Under a small robot's top deck lies a keypad strip, and below it hangs a metal bracket; this part fills the 10 mm between them and backs the keypad when a finger presses with about 10 N. Two M3 screws, 60 mm apart, run down through all of it and clamp with some 330 N each. Taking the point midway between the screws as zero, x forward, the keypad covers x = −12 to 8 and y = ±34 with its keys centred on x = −6.2, the bracket's flange covers x = −4 to 8 and y = ±35 at most, a connector hangs from the keypad behind x = −8.2, and a battery begins at x = 10. At the block's own height two push buttons hang from the deck, their bodies covering y = 39 to 46 on either side, behind x = −3.5. It is dry there, and a single piece is made each year.

This is a spacer in compression, made once a year, so the cheapest thing that can be sawn and drilled will do. A planed maple strip needs no programming and no finish.

The height is the given 10 mm. I make it 12 mm wide, from x = −4 to 8, to match the bracket's flange. That leaves about 4 mm to the connector behind and 2 mm to the battery in front. The keys' centres lie 2.2 mm behind its edge, so a press bends the keypad by 10 × 2.2 = 22 N mm, which I accept. At 76 mm long it runs past both the keypad and the flange, the flange by 3 mm, so neither overhangs an end. Its ends, at y = ±38, leave 1 mm to each push button's body. At 78 mm they would touch those bodies at the rear corners, with no clearance at all, and a strip sawn slightly long wouldn't go in.

The grain runs lengthways, which means the screws clamp across it, its weaker direction. If only 100 mm² around a screw carries the 330 N, the pressure is 3.3 MPa, which maple stands without crushing.

Two 3.4 mm holes pass the M3 screws, 2 mm behind the strip's centre line.

The part in build123d (millimetres):

```python
"""Key block. The origin is the middle of its underside, 2 mm ahead of the point midway between the screws; KEY_BLOCK_X and KEY_SCREWS count x from the robot's middle."""

from build123d import *

CLEAR = {2: 2.4, 2.5: 2.9, 3: 3.4, 4: 4.5, 5: 5.5, 6: 6.6}
BASE = (Align.CENTER, Align.CENTER, Align.MIN)
KEY_BLOCK_X, KEY_BLOCK_W, KEY_BLOCK_L, KEY_BLOCK_H, KEY_SCREW_Y = -34, 12, 76, 10, 30
KEY_SCREWS = [(KEY_BLOCK_X - 2, s * KEY_SCREW_Y) for s in (-1, 1)]

with BuildPart() as block:
    Box(KEY_BLOCK_W, KEY_BLOCK_L, KEY_BLOCK_H, align=BASE)
    with Locations(*[(x - KEY_BLOCK_X, y) for x, y in KEY_SCREWS]):
        Hole(CLEAR[3] / 2)

result = block.part
```
